In a servo's gear train this wheel takes 1.3 N m at stall, at up to about 330 rpm, and hands it to the pinion that it is fixed to. It is driven by an 11-tooth pinion, module 0.4, shift +0.6, on an axis 9.8 mm away. Its own pinion has 11 teeth, module 0.5, shift +0.6, whose tips are ground to Ø6 over the last 2.7 mm with a lead-in; 0.1 of that should stand proud of the wheel. A Ø6.6 shaft stands 11.25 mm from the axis. Between the gears below and the bush above there are 3.1 mm. The train is greased and closed in, and 3,000 wheels a year are needed.

Centres of 9.8 mm at module 0.4 take 49 teeth in all, so the wheel has 38. Its shift of -0.6 balances the pinion's and brings the tip to Ø15.52, which passes the nearby shaft with 0.19 mm to spare.

The tooth force is 1.3/0.0076 = 171 N on a 2.6 mm face. The wheel is 16MnCr5, turned, broached, hobbed and case-hardened, with both faces ground. Each tooth is thinned by only 0.01 mm to limit play.

The hole copies the pinion's teeth as a spline. At Ø5.98 it presses 0.02 mm on the ground tips, which centre the wheel. Each tip's seat is round, since two flats would lie 0.008 mm inside that circle at their middles and raise the press there to 0.035 mm. The flanks have 0.01 mm of slip, filled with retaining compound, and carry the torque, so the joint does not depend on friction. The slip is only 0.005 mm a side, and two flats to a flank would stand up to 0.007 mm inside the involute, so a hobbed pinion would bind there by 0.002 mm. Each flank is therefore an arc, which keeps within 0.002 mm of the involute and leaves 0.003 mm clear. The flanks end at Ø5.2: 0.05 mm further in, their corners would bind by at least 0.005 mm in the root rounds that a standard hob leaves on the pinion. A countersink 0.1 mm wide leads the stub in.

CAD program (CadQuery, mm):

```python
"""Third wheel, drawn upside down: in the servo its countersunk top faces the gears below."""

import math
import cadquery as cq


class Gear:
    def __init__(self, module, teeth, shift, backlash, trim=0):
        self.module = module
        self.teeth = teeth
        self.shift = shift
        self.backlash = backlash
        self.trim = trim


SHIFT = 0.6
PRESSURE_ANGLE = 20
FINE_BACKLASH = 0.01
WHEEL_3 = Gear(0.4, 38, -SHIFT, FINE_BACKLASH)
PINION_3 = Gear(0.5, 11, SHIFT, FINE_BACKLASH, 0.16)
FACE_3 = 2.6
STUB_3_D = 6
PRESS = 0.02
FLANK_PLAY = 0.01
MOUTH_BEVEL = 0.1


def polar(radius, degrees):
    return radius * math.cos(math.radians(degrees)), radius * math.sin(math.radians(degrees))


def tip_d(gear):
    return gear.module * (gear.teeth + 2 + 2 * gear.shift) - gear.trim


def root_d(gear):
    return gear.module * (gear.teeth - 2.5 + 2 * gear.shift)


def flank(gear, outer, thinning):
    """Radius and half tooth angle where the round root ends, and at three places along the involute."""
    alpha, pitch = math.radians(PRESSURE_ANGLE), gear.module * gear.teeth / 2
    base, inner = pitch * math.cos(alpha), root_d(gear) / 2 + 0.25 * gear.module
    thickness = gear.module * (math.pi / 2 + 2 * gear.shift * math.tan(alpha)) - thinning
    involute = lambda a: math.tan(a) - a
    half = lambda r: math.degrees(thickness / (2 * pitch) + involute(alpha) - involute(math.acos(min(1, base / r))))
    start = max(base, inner + 0.1 * gear.module)
    return [(r, half(r)) for r in (inner, start, (start + outer) / 2, outer)]


def teeth(gear):
    """The outline of a spur gear, with a tooth on +X."""
    places, step = flank(gear, tip_d(gear) / 2, gear.backlash), 360 / gear.teeth
    (form, foot), (tip, _) = places[0], places[-1]
    outline = cq.Workplane("XY").moveTo(*polar(form, -foot))
    for k in range(gear.teeth):
        turn = k * step
        rise = [polar(r, turn - half) for r, half in places]
        fall = [polar(r, turn + half) for r, half in places[::-1]]
        outline = (
            outline.lineTo(*rise[1])
            .threePointArc(rise[2], rise[3])
            .threePointArc(polar(tip, turn), fall[0])
            .threePointArc(fall[1], fall[2])
            .lineTo(*fall[3])
            .threePointArc(polar(root_d(gear) / 2, turn + step / 2), polar(form, turn + step - foot))
        )
    return outline.close()


def spline_hole(pinion, stub_d):
    """The broached hole that grips a pinion's shortened teeth by their tips, and stays clear of their root rounds."""
    places, step = flank(pinion, (stub_d - PRESS) / 2, pinion.backlash - FLANK_PLAY)[1:], 360 / pinion.teeth
    (form, foot), (tip, _) = places[0], places[-1]
    outline = cq.Workplane("XY").moveTo(*polar(form, -foot))
    for k in range(pinion.teeth):
        turn = k * step
        rise = [polar(r, turn - half) for r, half in places]
        fall = [polar(r, turn + half) for r, half in places[::-1]]
        outline = (
            outline.threePointArc(rise[1], rise[2])
            .threePointArc(polar(tip, turn), fall[0])  # the round seat
            .threePointArc(fall[1], fall[2])
            .lineTo(*polar(form, turn + step - foot))
        )
    return outline.close()


def spline_mouth(stub_d):
    """The countersink, along -Z, that leads a stub into its wheel, to be subtracted."""
    radius = stub_d / 2 + MOUTH_BEVEL
    return cq.Workplane(obj=cq.Solid.makeCone(radius - 1, radius, 1, pnt=cq.Vector(0, 0, -1)))


gear = WHEEL_3
face = FACE_3
on = PINION_3
stub_d = STUB_3_D

result = (
    teeth(gear)
    .extrude(face)
    .cut(spline_hole(on, stub_d).extrude(face))
    .cut(spline_mouth(stub_d).translate((0, 0, face)))
)
```
